- The opening through which a mower's petrol tank is filled.
- Datum: the top of the tank, z up.
- The tank is 1.5 mm steel sheet with a 42.3 mm hole.
- The cap is bought: female M45 × 1.5 thread, 12 mm long, 56 mm outside diameter. A flat gasket in its roof seals on the neck's upper end.
- The cap must turn by hand without touching the tank, and a can's spout must go in easily.
- A lid passes 75 mm above the tank; neck and cap stay below it.
- Must stay tight when the machine lies on its roof. Petrol inside, vibration, rain.
- 300 a year.

It has to be fuel-tight at both ends: a weld below and a gasket above. The tank is steel, so I turn the neck from S235 tube and weld it in.

A 42 mm spigot, 3 mm long, drops through the hole and centres the neck. Above it a 48 mm shoulder rests on the sheet and gives the weld a thicker edge than the 1.5 mm tank. The bore is 38 mm all through, for the spout.

The shoulder part is 10 mm high, then comes a 4 mm relief, so the thread runs from 14 to 26 mm. This holds the cap's lower edge 14 mm above the tank, clear of the weld, and lets the threading tool run out. The relief leaves a 2.3 mm wall.

The upper end is turned flat. Inside its 1.2 mm chamfer a ring 2.3 mm wide remains for the gasket.

The part in OpenSCAD (millimetres):

```openscad
// Filler neck.

$fn = 96;

neck_d = 45;  // M45 x 1.5
neck_thread = [14, 26];
neck_relief = 42.6;
neck_chamfer = 1.2;
bore_d = 38;
spigot_d = 42;
spigot_z = -3;
collar_d = 48;
relief_h = 4;

rotate_extrude()
    polygon([
        [bore_d / 2, spigot_z],
        [spigot_d / 2, spigot_z],
        [spigot_d / 2, 0],
        [collar_d / 2, 0],
        [collar_d / 2, neck_thread[0] - relief_h],
        [neck_relief / 2, neck_thread[0] - relief_h],
        [neck_relief / 2, neck_thread[0]],
        [neck_d / 2, neck_thread[0]],
        [neck_d / 2, neck_thread[1] - neck_chamfer],
        [neck_d / 2 - neck_chamfer, neck_thread[1]],
        [bore_d / 2, neck_thread[1]]
    ]);
```
